Inside a wafer robot's forearm, two thin leads and a vacuum tube lie above a moving belt and must not sag onto it. Take x from the elbow axis toward the wrist. The leads make a slack turn in a round pocket of 16.6 mm radius about that axis, then follow a 6.6 mm wide channel centred at y = −10.5 to x = 64 mm. Pocket and channel open downward in a flat roof, and the belt's top edge runs 2 mm below it. The space under the roof is 29.2 mm wide, but round the axis it widens to the pocket's 16.6 mm radius, and an 8.4 mm bush rises through it on the axis. A belt roller's 12.5 mm foot, on the roof at x = 60, y = 6.6, can shift by 4 mm toward the elbow. From x = 20 mm to the roller, the belt keeps to y < 5 mm. One for each of 300 robots a year.

Only 2 mm separates the roof from the belt, so the cover must be thin and flat. A 0.8 mm sheet leaves 1.2 mm over the belt. Stainless holds its shape at that thickness and needs no coating. It is laser-cut, then tumbled so that no burr chafes the leads.

The outline follows what it has to close. A round end of 16.2 mm radius covers the pocket, and a body 28.4 mm wide runs to x = 44 mm, short of the roller's foot. From there a 9.5 mm tongue carries on under the channel to x = 70 mm. There is 0.4 mm of play to the side walls.

A 9.2 mm hole lets the bush turn freely with the leads inside it. Two M2.5 screws on the +y side, at x = 24 and 39 mm, hold the sheet to the roof. Their heads, about 1.4 mm high, hang lower than the belt's top edge, but stand more than 2 mm to the side of the belt.

CAD program (CadQuery, mm):

```python
"""Lead guard."""

import cadquery as cq

CLEAR = {2: 2.4, 2.5: 2.9, 3: 3.4, 4: 4.5, 5: 5.5}
COIL_R = 16.6
FORE_ROOM_W = 29.2
GUARD_T, GUARD_X, GUARD_TONGUE_W, GUARD_HOLE, GUARD_SCREWS = 0.8, (44, 70), 9.5, 9.2, [(24, 11), (39, 10)]

play = 0.4
fore = cq.Workplane("XY").box(GUARD_X[0], FORE_ROOM_W - 2 * play, GUARD_T, centered=(False, True, False))
tongue = (
    cq.Workplane("XY")
    .box(GUARD_X[1], GUARD_TONGUE_W, GUARD_T, centered=False)
    .translate((0, play - FORE_ROOM_W / 2, 0))
)
guard = (
    cq.Workplane("XY")
    .circle(COIL_R - play)
    .extrude(GUARD_T)
    .union(fore)
    .union(tongue)
    .faces(">Z")
    .workplane(origin=(0, 0, 0))
    .hole(GUARD_HOLE)
    .faces(">Z")
    .workplane(origin=(0, 0, 0))
    .pushPoints(GUARD_SCREWS)
    .hole(CLEAR[2.5])
)

result = guard
```
